- Links the leg's rail of a hopping robot to its foot. Datum: the ankle axis, which lies level.
- Rail: 10 mm wide, standing upright, with its end 9 mm above the axis and its back 10.2 mm behind it. M2 threads in its back lie 12.75 and 25.25 mm above the axis. Its floor is 2 mm thick.
- Foot: a fork with a gap of 8.06 mm, 10 mm wide fore and aft, its floor 5.96 mm below the axis. An M3 screw on the axis squeezes the fork to lock the foot.
- The foot can be set up to 30 degrees each way, and must meet a firm limit there.
- Loads at the sole, 22.7 mm below the axis: 30 N upward, anywhere from 8.5 mm behind the axis to 8.5 mm ahead of it, 15 N sideways, 5 N fore and aft.
- Hopping shocks, several a second.
- Two a year.

The ankle lies in front of the rail's back, so the link must be cranked. A milled profile, 8 mm wide, gives the crank, the eye and the seat in one piece.

A 2 mm tongue lies on the rail's back under two countersunk M2 screws. The rail's end stands on a 2.2 mm shoulder, so the 30 N landing force doesn't shear the screws. That corner is cut sharp to let the rail sit down.

The tongue at the lower screw is the weakest section. Counting only metal outside the countersink, the three loads together, with the upward one 8.5 mm ahead of the axis, give about 340 MPa. 7075-T6, with a yield near 480 MPa, bears this without bending; 6061-T6, near 275 MPa, would not. Repeated at every hop, though, it is above the 250 MPa or so that 7075-T6 stands without end, so the tongue as drawn can crack in time and misses the need. It must be 3 mm thick: of the 340 MPa, some 310 are fore-and-aft bending and fall to 4/9, the other 30 fall to 2/3, and about 160 MPa remain. Its screws must then be 5 mm long instead of 4, and the rear end of the underside must lie 1 mm above the axis instead of 0.4, to keep its slope. Until then the tongue's back must be looked over for cracks beside that screw before each day's hopping.

The eye has a 3.1 mm bore and fills the fork but for 0.06 mm, which the screw closes. Its lower corners, 5 mm out and 4 mm down, meet the fork's floor at 30 degrees. Behind them the underside rises at 31 degrees, so it stays clear.

The part in build123d (millimetres):

```python
"""Ankle strap. The rail's end stands on its shoulder. The corners under its eye meet the clevis at the ends of the ankle's setting."""

import math
from build123d import *

CLEAR = {2: 2.2, 2.5: 2.7, 3: 3.4, 4: 4.5, 5: 5.5, 6: 6.6, 8: 9}
CSK = 2.24                                 # ISO 10642 head, in diameters
LEAD_IN = 0.3
RAIL_TOP = -94
RAIL_L = 95
RAIL_BACK = -10.2
RAIL_HOLE_PITCH, RAIL_HOLE_COUNT = 12.5, 8
RAIL_END = RAIL_TOP - RAIL_L
RAIL_HOLES = [RAIL_TOP - RAIL_L / 2 + RAIL_HOLE_PITCH * ((RAIL_HOLE_COUNT - 1) / 2 - k) for k in range(RAIL_HOLE_COUNT)]
TONGUE_T = 2
LEG_L = 198
STRAP_R = 1.6                              # inside corner
STRAP_W, STRAP_TOP, STRAP_SHOULDER, EYE, EYE_NOSE, EYE_BEVEL, KNEE_Z = 8, 31, -8, 4, 5, 2, 0.4
STRAP_OUTLINE = [(RAIL_BACK - TONGUE_T, STRAP_TOP), (RAIL_BACK - TONGUE_T, KNEE_Z), (-EYE_NOSE, -EYE), (EYE_NOSE, -EYE), (EYE_NOSE, EYE - EYE_BEVEL),
                 (EYE_NOSE - EYE_BEVEL, EYE), (STRAP_SHOULDER, EYE, STRAP_R), (STRAP_SHOULDER, RAIL_END + LEG_L),
                 (RAIL_BACK, RAIL_END + LEG_L), (RAIL_BACK, STRAP_TOP)]
STRAP_SCREWS = [z + LEG_L for z in RAIL_HOLES[-2:]]
ANKLE_BORE = 3.1
X = Vector(1, 0, 0)
Y = Vector(0, 1, 0)
BASE = (Align.CENTER, Align.CENTER, Align.MIN)


def boss(at, along, d, length, mode=Mode.ADD):
    with Locations(Plane(at, z_dir=along)):
        Cylinder(d / 2, length, align=BASE, mode=mode)


def hole(at, along, d, depth):
    boss(at, along, d, depth, Mode.SUBTRACT)


def sink(at, along, d, angle=90):
    """A countersink, a lead-in or a drill's point, d across at its mouth."""
    with Locations(Plane(at, z_dir=along)):
        Cone(d / 2, 0, d / 2 / math.tan(math.radians(angle / 2)), align=BASE, mode=Mode.SUBTRACT)


def seat(at, along, d, length):
    """A reamed through bore with a lead-in at both ends."""
    hole(at, along, d, length)
    sink(at, along, d + 2 * LEAD_IN)
    sink(Vector(at) + along * length, -along, d + 2 * LEAD_IN)


def outline(plane, corners):
    """A sketch through corners (u, v) or (u, v, radius)."""
    with BuildSketch(plane) as sketch:
        with BuildLine():
            ends = []
            for before, corner, after in zip(corners[-1:] + corners[:-1], corners, corners[1:] + corners[:1]):
                p, a, b = (Vector(c[:2]) for c in (corner, before, after))
                a, b = (a - p).normalized(), (b - p).normalized()
                cut = corner[2] / math.tan(math.acos(a.dot(b)) / 2) if len(corner) > 2 else 0
                ends.append((p + a * cut, p + b * cut))
                if cut:
                    TangentArc(*ends[-1], tangent=-a)
            for (_, start), (end, _) in zip(ends, ends[1:] + ends[:1]):
                if (end - start).length > 1e-6:
                    Line(start, end)
        make_face()
    return sketch.sketch


with BuildPart() as strap:
    extrude(outline(Plane.XZ, STRAP_OUTLINE), STRAP_W / 2, both=True)
    seat((0, -STRAP_W / 2, 0), Y, ANKLE_BORE, STRAP_W)
    for z in STRAP_SCREWS:
        hole((RAIL_BACK - TONGUE_T, 0, z), X, CLEAR[2], TONGUE_T)
        sink((RAIL_BACK - TONGUE_T, 0, z), X, CSK * 2)

result = strap.part
```
